- Job: hold a servo motor's stator, join its two end castings and shed about 70 W into 40 °C air.
- Datum: front end face, on the axis. The rear casting's face is at 134.5 mm.
- Stator: steel, 65 h6 x 90, entering from the front, rear face at 108.5. Its end turns are 62.3 across.
- Peak torque on the stator is 5.5 Nm, with the housing near 100 °C. Two 4 m6 x 6 pins at 48.5 and 78.5 enter a notch in its rim from the top.
- End castings: spigots 66 f7 x 5 with O-rings. Four M4 screws each, on an 80 circle, 35° above and below level, reaching in 10.
- Nameplate on top: two 2 mm drive rivets, 63 apart about 67.25, 4 off the centre line.
- Room: 85 mm square. Hosed down.
- 1,500 a year.

The section can stay the same over the whole length, so I extrude it in 6063-T6, saw it and machine only the ends, fits and holes.

The outside is 76 mm square. Eight grooves a side, 1.8 wide and 1.3 deep, add about 20 % of surface. Even so, painted black and at 100 °C, the housing itself sheds only about 40 of the 70 W to still air. The rear casting and its cover, 0.017 m² at 50 K over the air and 15 W/m²K, shed about 13 W more. The last 17 W must leave through the front casting, so I tie the motor's rating to a mounting plate, which its data sheet must state: aluminium, at least 250 x 250 x 6, with both faces open to the air. Its 0.12 m² at 5 W/m²K sheds 17 W at 28 K over the air. That leaves 32 K to drive the heat through the front casting and its joints, which need about 10. Notched corners save about 0.16 kg.

The extruded bore is 63.5, which clears the end turns. From the front it is bored to 64.91 up to 108.5 mm, leaving a 0.7 mm shoulder that stops the stator. The 0.09 mm shrink fit gives good heat contact, but falls to about 0.03 at 100 °C, which the tolerances of bore and stator can use up. The two pin holes therefore go right through the top wall, so that the pins take the peak torque. Retaining compound for 200 °C seals the pins against the hose.

Both ends have a 66 mm register, 6 deep for a 5 mm spigot, with a lead-in for the O-ring. The M4 threads are 11.5 deep, so the screws never bottom.

The model, in build123d:

```python
"""Stator housing. Z runs to the rear from the front end face, and +Y is up.

Sizes that end in _AT count from the motor's mounting face, 37.5 mm in front of that end face.
"""

import math
from build123d import *

BODY = 76
BOLT_CIRCLE, BOLT_ANGLE = 80, 35
SPIGOT_D = 66
LEAD_IN = 0.5
PLATE_AT, PLATE_T = 31.5, 6
HOUSING_AT, HOUSING_L = PLATE_AT + PLATE_T, 134.5
NOTCH_FROM, NOTCH_EDGE_R, NOTCH_ROOT_R = 27.5, 2.5, 2
GROOVE_W, GROOVE_DEPTH, GROOVE_FIRST, GROOVE_PITCH, GROOVES = 1.8, 1.3, 7, 4, 4
EXTRUDED_BORE, REGISTER_L = 63.5, 6
BOLT_THREAD_L = 11.5
STACK_AT = 56
STACK_L = 90
STATOR_D = 65
SHRINK_FIT = 0.09
DOWEL_D = 4
DOWEL_FIT = 0.02
DOWEL_PITCH = 30
NAMEPLATE_AT = HOUSING_AT + HOUSING_L / 2
RIVET_PITCH = 63
RIVET_OFFSET = -4
RIVET_D = 2
RIVET_HOLE_L = 4
PITCH = {2: 0.4, 3: 0.5, 4: 0.7}
DRILL_POINT = 140
ON_BASE = (Align.CENTER, Align.CENTER, Align.MIN)


def polar(radius, angle):
    return radius * math.cos(math.radians(angle)), radius * math.sin(math.radians(angle))


def slope(angle):
    return math.tan(math.radians(angle))


BOLTS = [polar(BOLT_CIRCLE / 2, a) for a in (BOLT_ANGLE, 180 - BOLT_ANGLE, 180 + BOLT_ANGLE, -BOLT_ANGLE)]
RIVETS = [(side * RIVET_PITCH / 2, RIVET_OFFSET) for side in (-1, 1)]
STACK_MIDDLE = STACK_AT + STACK_L / 2
DOWELS_AT = [STACK_MIDDLE + side * DOWEL_PITCH / 2 for side in (-1, 1)]


def turned(points, rounds=(), angle=360):
    """A solid of revolution about Z through (radius, z) points; rounds lists (index of a point, radius)."""
    with BuildPart(mode=Mode.PRIVATE) as solid:
        with BuildSketch(Plane.XZ) as section:
            with BuildLine():
                Polyline(*points, close=True)
            make_face()
            for index, radius in rounds:
                fillet(section.vertices().sort_by_distance((*points[index], 0))[0], radius)
        revolve(axis=Axis.Z, revolution_arc=angle)
    return solid.part


def drilled_depth(d, thread_length):
    return thread_length + 2 * PITCH[d]


def blind_hole(d, depth):
    """A drilled hole from z = 0 down, with the drill's point."""
    return turned([(0, 0), (d / 2, 0), (d / 2, -depth), (0, -depth - d / 2 / slope(DRILL_POINT / 2))])


def tapped_hole(d, length):
    """A blind metric thread from z = 0 down, in a hole that is drilled two pitches deeper."""
    core, depth = (d - PITCH[d]) / 2, drilled_depth(d, length)
    return turned([(0, 0), (d / 2, 0), (d / 2, -length), (core, -length), (core, -depth), (0, -depth - core / slope(DRILL_POINT / 2))])


def housing_section():
    """The extruded section: a square tube with notched corners and eight grooves a side."""
    half, notch = BODY / 2, BODY / 2 - NOTCH_FROM
    with BuildSketch(mode=Mode.PRIVATE) as section:
        Rectangle(BODY, BODY)
        with GridLocations(BODY, BODY, 2, 2):
            Rectangle(2 * notch, 2 * notch, mode=Mode.SUBTRACT)
        fillet([v for v in section.vertices() if max(abs(v.X), abs(v.Y)) > half - 0.1], NOTCH_EDGE_R)
        fillet([v for v in section.vertices() if max(abs(v.X), abs(v.Y)) < NOTCH_FROM + 0.1], NOTCH_ROOT_R)
        with PolarLocations(half, 4), Locations(*[(0, side * (GROOVE_FIRST + k * GROOVE_PITCH)) for side in (-1, 1) for k in range(GROOVES)]):
            SlotOverall(2 * GROOVE_DEPTH, GROOVE_W, mode=Mode.SUBTRACT)
        Circle(EXTRUDED_BORE / 2, mode=Mode.SUBTRACT)
    return section.sketch


def housing_bore(seat_end=None):
    """(radius, depth) from an end face inward: the register, and at the front the stator's seat up to its shoulder."""
    register, seat = SPIGOT_D / 2, (STATOR_D - SHRINK_FIT) / 2
    mouth = [(register + LEAD_IN, 0), (register, 2 * LEAD_IN), (register, REGISTER_L)]
    if seat_end is None:
        return [*mouth, (EXTRUDED_BORE / 2, REGISTER_L)]
    return [*mouth, (seat, REGISTER_L + 2 * LEAD_IN), (seat, seat_end), (EXTRUDED_BORE / 2, seat_end)]


STATOR_SHOULDER = STACK_AT + STACK_L - HOUSING_AT

with BuildPart() as housing:
    extrude(housing_section(), amount=HOUSING_L)
    add(turned([(0, 0), *housing_bore(STATOR_SHOULDER), (0, STATOR_SHOULDER)]), mode=Mode.SUBTRACT)
    add(turned([(0, HOUSING_L), *[(r, HOUSING_L - z) for r, z in housing_bore()], (0, HOUSING_L - REGISTER_L)]), mode=Mode.SUBTRACT)
    bolt_hole, rivet_hole = tapped_hole(4, BOLT_THREAD_L), blind_hole(RIVET_D, RIVET_HOLE_L)
    with Locations(*[Location((x, y, 0), (180, 0, 0)) for x, y in BOLTS], *[Location((x, y, HOUSING_L)) for x, y in BOLTS]):
        add(bolt_hole, mode=Mode.SUBTRACT)
    with Locations(Plane((0, BODY / 2, NAMEPLATE_AT - HOUSING_AT), x_dir=(0, 0, 1), z_dir=(0, 1, 0))), Locations(*RIVETS):
        add(rivet_hole, mode=Mode.SUBTRACT)
    with Locations(*[Plane((0, BODY / 2, z - HOUSING_AT), z_dir=(0, -1, 0)) for z in DOWELS_AT]):
        Cylinder((DOWEL_D - DOWEL_FIT) / 2, BODY / 4, align=ON_BASE, mode=Mode.SUBTRACT)

result = housing.part
```
